- Job: keep dust and water jets (IP55) out of a hoist's control room, at the joint between housing and front cover.
- Both rims are flat, 3.5 mm wide at the walls, with an outline of 340 x 258 mm and corners of 51. Round each screw they widen to a pad, 12.8 mm across on the housing and 13 on the cover.
- Four collars on the cover, 9.4 mm across, stand on a rectangle of 290 x 224 about the middle. They stop the cover when the rims are 1.6 mm apart; an M6 screw goes through each.
- Oil mist inside and outside. The cover comes off for service and goes back on with the same seal.
- 3,000 a year.

The collars fix the gap at 1.6 mm, so thickness alone decides the squeeze. A 2 mm sheet is pressed by 0.4 mm, a fifth: enough to follow milled rims, however hard the screws are tightened. NBR stands the oil mist.

The band is 5 mm wide, 1.5 mm more than the rims, and its outer edge is flush with theirs. Laid 1 mm to one side, it still covers the rims there; on the opposite side it leaves their outer 1 mm bare and seals on the other 2.5 mm. Round each collar it widens to an ear 16 mm across with a 9.4 mm hole. That leaves 3.3 mm of rubber round the collar, of which the pads press at least 1.7 mm, and lets the collars place the gasket. It is stuck to the cover, so it comes off and returns with it.

The shape is flat with one thickness throughout, so a steel-rule die cuts it from sheet, and no mould is needed.

The part in FreeCAD (millimetres):

```python
"""Cover gasket. As thick as it is cut; it is stuck to the cover, round its collars.

The origin is on the hoist's motor axis: the gasket's middle lies at x = 50, y = 15.
"""

import math
import FreeCAD as App
import Part
from FreeCAD import Vector

BODY_W, BODY_H, BODY_R, BODY_X, BODY_Y = 342, 260, 52, 50, 15
WALL = 5
DRAFT = 0.5
CORNER_R = 3.5
FRAME_FRONT = 110
CONTROL_FACE = 238


def corners(x, y, at=(0, 0)):
    return [(at[0] + i * x, at[1] + j * y) for j in (1, -1) for i in (-1, 1)]


BODY_AT = (BODY_X, BODY_Y)
SCREW_X, SCREW_Y = 145, 112
COVER_SCREWS = corners(SCREW_X, SCREW_Y, BODY_AT)
COVER_GASKET = 2
COVER_COLLAR = 9.4
COVER_EAR = 16


def slope(angle):
    return math.tan(math.radians(angle))


def polar(at, r, angle):
    return at + Vector(r * math.cos(angle), r * math.sin(angle), 0)


def body_section(inset, thick):
    w, h = BODY_W - 2 * inset, BODY_H - 2 * inset
    block = Part.makeBox(w, h, thick, Vector(BODY_X - w / 2, BODY_Y - h / 2, 0))
    upright = [e for e in block.Edges if e.BoundBox.ZLength > thick / 2]
    return block.makeFillet(BODY_R - inset, upright)


def skin(z):
    """How far the housing's draft takes its outside in at z, from the full size at FRAME_FRONT."""
    return abs(z - FRAME_FRONT) * slope(DRAFT)


def room_corner(inset, d):
    """One corner of the room from the body's middle: ends and middles of its five arcs."""
    centre = Vector(BODY_W / 2 - BODY_R, BODY_H / 2 - BODY_R, 0)
    screw = Vector(SCREW_X, SCREW_Y, 0)
    wall_r, boss_r = BODY_R - inset, d / 2

    # the roundings touch the wall from inside and the boss from outside
    to_screw = screw - centre
    middle = math.atan2(to_screw.y, to_screw.x)
    a, b, c = wall_r - CORNER_R, to_screw.Length, boss_r + CORNER_R
    spread = math.acos((a**2 + b**2 - c**2) / (2 * a * b))

    def rounding(angle):
        at = polar(centre, a, angle)
        on_wall = polar(centre, wall_r, angle)
        on_boss = at + (screw - at) * (CORNER_R / c)
        outward = (on_wall + on_boss) * 0.5 - at
        return [on_wall, at + outward * (CORNER_R / outward.Length), on_boss]

    first, last = middle - spread, middle + spread
    return (
        [polar(centre, wall_r, 0), polar(centre, wall_r, first / 2)]
        + rounding(first)
        + [polar(screw, -boss_r, middle)]
        + rounding(last)[::-1]
        + [polar(centre, wall_r, (last + math.pi / 2) / 2), polar(centre, wall_r, math.pi / 2)]
    )


def room_section(inset, d):
    """The inside of the wall, with bosses of that diameter tied to it."""
    corner = room_corner(inset, d)
    turns = []
    for i, j in ((1, 1), (-1, 1), (-1, -1), (1, -1)):
        points = [Vector(BODY_X + i * p.x, BODY_Y + j * p.y, 0) for p in corner]
        turns.append(points if i == j else points[::-1])

    edges = []
    for points, following in zip(turns, turns[1:] + turns[:1]):
        for k in range(0, len(points) - 1, 2):
            edges.append(Part.Arc(points[k], points[k + 1], points[k + 2]).toShape())
        edges.append(Part.LineSegment(points[-1], following[0]).toShape())
    return Part.Face(Part.Wire(edges))


z = CONTROL_FACE
land = WALL
thick = COVER_GASKET

sheet = body_section(skin(z), thick)
room = room_section(skin(z) + land, COVER_EAR).extrude(Vector(0, 0, thick))
holes = [Part.makeCylinder(COVER_COLLAR / 2, thick, Vector(x, y, 0)) for x, y in COVER_SCREWS]

result = sheet.cut(room)
for hole in holes:
    result = result.cut(hole)

Part.show(result)
```
